A cable harness rolls round inside the cast-iron base of a robot as its column turns through 340°. This part keeps the harness sleeve off the rough outer wall. Heights are from the foot, angles about the column axis.

- Wall: radius 141 mm, as cast, rim at height 165. A seal strip on the rim overlaps the room by 1 mm.
- Floor at height 8, with an 8 mm corner radius.
- A rib 20 mm wide crosses the room at 234°; its top is at height 91.
- An opening to the connector box is centred on 180°. It is 160 mm wide and reaches up to height 126. Cables pass through it.
- The sleeve sweeps out to radius 138.
- Light rubbing, some grease, 5 to 60 °C.
- It must go in from above, after the casting is painted.
- 150 a year.

The sleeve needs a smooth, slippery wall, and only 3 mm is free. I use 1.5 mm polypropylene sheet, cut flat by laser and rolled warm into an open ring of 150 mm radius. That is wider than the wall's 141, so it springs out against the casting and needs no screws, and the seal strip keeps it down. Sheet bent in cold from the flat would touch at its ends but bow about 15 mm off the wall beside them, into the sleeve's way. Rolled to 150, it bows by only 15 × (1 − 141 / 150) = 0.9 mm, and the sheet leaves 1.5 mm free.

The ring must not close. Over 40 K its 870 mm grow by 870 × 0.00015 × 40 = 5 mm, so the ends stop 2.5° to each side of the rib's middle, 12 mm apart. There the lower edge steps up to height 91 and stands on the rib. The deep part begins 7° from the rib's middle, which leaves 7 mm to its flank for growth and for the cast surface.

Elsewhere the lower edge is at height 16, just above the floor's corner radius. From 143° to 217° it rises to 126, so that the box opening stays clear.

CAD program (build123d, mm):

```python
"""Loop liner."""

import math
from build123d import *

REDUCER_LENGTH = 54
MOTOR_TO_CARRIER = 62
GREASE_ANGLE = -54
BASE_TOP = 165
BASE_FLOOR = 8
LOOP_ROOM = (92, 141)
LOOP_CORNER = 8
LOOP_SHEET = 1.5
LOOP_GAP, LOOP_NOTCH = 2.5, 7  # degrees from the middle of the rib to each end of the wall liner, and to its notch: room to grow warm in the cast wall
J1_MOTOR_SEAT = 205
J1_CARRIER = J1_MOTOR_SEAT - MOTOR_TO_CARRIER
J1_CASE = J1_CARRIER - REDUCER_LENGTH


def spot(axis, level, at=(0, 0)):
    u, v = at[:2]
    return Vector(*{"x": (level, u, v), "y": (u, level, v), "z": (u, v, level)}[axis])


def rect(u0, u1, v0, v1, r=0):
    return [(u0, v0, r), (u1, v0, r), (u1, v1, r), (u0, v1, r)]


def sector(inner, outer, low, high, start, end):
    """Part of a ring about z, counter-clockwise from one angle to another."""
    return Rot(0, 0, start) * Solid.revolve(outline(rect(inner, outer, low, high), "y"), end - start, Axis.Z)


def outline(corners, axis="z", level=0):
    """The face inside corners (u, v) or (u, v, radius)."""
    points, bends = [spot(axis, level, c) for c in corners], []
    for k, here in enumerate(points):
        r = corners[k][2] if len(corners[k]) > 2 else 0
        back, on = (points[k - 1] - here).normalized(), (points[(k + 1) % len(points)] - here).normalized()
        half = math.radians(back.get_angle(on)) / 2
        bends.append((here + back * (r / math.tan(half)), here + (back + on).normalized() * (r / math.sin(half) - r), here + on * (r / math.tan(half))) if r else (here,))
    edges = []
    for last, bend in zip(bends[-1:] + bends, bends):
        if (bend[0] - last[-1]).length > 1e-6:
            edges.append(Edge.make_line(last[-1], bend[0]))
        if len(bend) > 1:
            edges.append(Edge.make_three_point_arc(*bend))
    return Face(Wire(edges))


J1_INLET_ANGLE = 180 - GREASE_ANGLE
LOOP_LINER = [(J1_INLET_ANGLE + start, J1_INLET_ANGLE + end, low) for start, end, low in (
    (LOOP_GAP, LOOP_NOTCH, J1_CASE + 2), (LOOP_NOTCH, 269, BASE_FLOOR + LOOP_CORNER), (269, 343, 126), (343, 360 - LOOP_NOTCH, BASE_FLOOR + LOOP_CORNER), (360 - LOOP_NOTCH, 360 - LOOP_GAP, J1_CASE + 2))]

with BuildPart() as liner:
    add([sector(LOOP_ROOM[1] - LOOP_SHEET, LOOP_ROOM[1], low, BASE_TOP, start, end) for start, end, low in LOOP_LINER])

result = liner.part
```
